This is the outer cover of a side-looking sonar, flush with the hull. The sound goes out and comes back through it at 300 kHz. Two per vehicle, so 24 a year.

The datum is the front end of a flat aluminium backplate, 100 x 1,110 mm, lying 198 mm from the hull's axis. The hull's outside has a radius of 232.5 mm, and the opening in the skin is 104 x 1,114. On the plate sit two rows of four transducers. Each row is 494 long, reaches up to 23 mm from the centreline and is centred at 285 or 825 mm, and its highest corner stands 27.6 mm off the plate. Wires pass between the rows along the centreline. M6 screws go through the plate at 15, 555 and 1,095 mm, 32 mm each side of centre.

The space round the transducers gets filled with resin. Pressure reaches 3.0 MPa.

PVC sheet passes sound, doesn't corrode and machines cleanly, so a router can cut the whole part without a mould. The reach through it needs a test in water, since PVC is stiffer than the sea.

The back is flat and the outside follows the hull's radius, which makes it 34.5 mm thick at the centre. Two pockets, 510 x 52 x 28 mm, take the transducers with 8 mm of resin at the ends and at least 3 mm at the sides. What remains over them is a window 5 to 6.5 mm thick. The resin behind supports it, so depth can't push it in as long as no air is left there: over an empty pocket, 3.0 MPa would bend the window to some 160 MPa at its edges, three times what PVC bears. The plate shuts the pockets, and they have no hole for filling or venting. So the cover is laid window down with its screw holes plugged, its pockets are filled to the brim with degassed resin, and the plate with its transducers is lowered in one end first, which drives out the air and the surplus. A channel 24 mm wide joins the pockets for the wires.

Plastic creeps under a tight screw. The six holes are therefore 8.5 mm, stepped to 12 mm from 9 mm above the plate, so that a flanged metal sleeve fits in each and takes the screw's force.

The part in CadQuery (millimetres):

```python
"""Array face."""

import math
import cadquery as cq

hull_r = 232.5
limiter, limiter_flange = (8, 9), (11, 1)  # a steel sleeve takes the preload of each M6 screw that holds plastic.
notch_r = 8.5
array_length = 1110
array_height = 100
array_land = 30
carrier_x, carrier_thick, backing_thick, stave, wedge, pocket_width = 178, 10, 10, (40, 122, 12), (42, 9.5, 494), 52
cant = 20  # a row of elements 7 high spreads 36 degrees at 300 kHz: from 15 m over the bottom, the swath runs from 19 m out to the sonar's reach.


def sin(degrees):
    return math.sin(math.radians(degrees))


def cos(degrees):
    return math.cos(math.radians(degrees))


def crowned(width, base, r):
    """A bar's section: flat at y = base, and curved outside to the radius r."""
    edge = math.sqrt(r**2 - (width / 2) ** 2)
    return (
        cq.Workplane("XZ")
        .moveTo(-width / 2, base)
        .lineTo(width / 2, base)
        .lineTo(width / 2, edge)
        .threePointArc((0, r), (-width / 2, edge))
        .close()
    )


backing_z = carrier_x + carrier_thick
face_z = backing_z + backing_thick
pocket_length, wire_way = (array_length - 3 * array_land) / 2, 24
pocket_depth = math.ceil(wedge[1] + stave[0] / 2 * sin(cant) + stave[2] * cos(cant))
pocket_ys = [array_land + pocket_length / 2, array_length - array_land - pocket_length / 2]
array_screw_spots = [(x, y) for y in (array_land / 2, array_length / 2, array_length - array_land / 2) for x in (32, -32)]
array_screw_seat = face_z + limiter[1]


def make_array_face():
    """Bonded over the staves, which are the transducers. Z points outboard from the hull's axis, so the plate's face lies at z = 198; Y runs aft from the plate's front end."""
    # resin fills its pockets round the staves and isn't drawn
    pockets = (
        cq.Workplane("XY", origin=(0, 0, face_z))
        .pushPoints([(0, y) for y in pocket_ys])
        .rect(pocket_width, pocket_length)
        .extrude(pocket_depth)
        .edges("|Z")
        .fillet(notch_r)
    )
    way = (
        cq.Workplane("XY", origin=(0, array_length / 2, face_z))
        .rect(wire_way, 2 * array_land)
        .extrude(pocket_depth)
    )
    return (
        crowned(array_height, face_z, hull_r)
        .extrude(-array_length)
        .cut(pockets.union(way))
        .copyWorkplane(cq.Workplane("XY", origin=(0, 0, hull_r)))
        .pushPoints(array_screw_spots)
        .cboreHole(limiter[0] + 0.5, limiter_flange[0] + 1, hull_r - array_screw_seat)
    )


result = make_array_face()
```
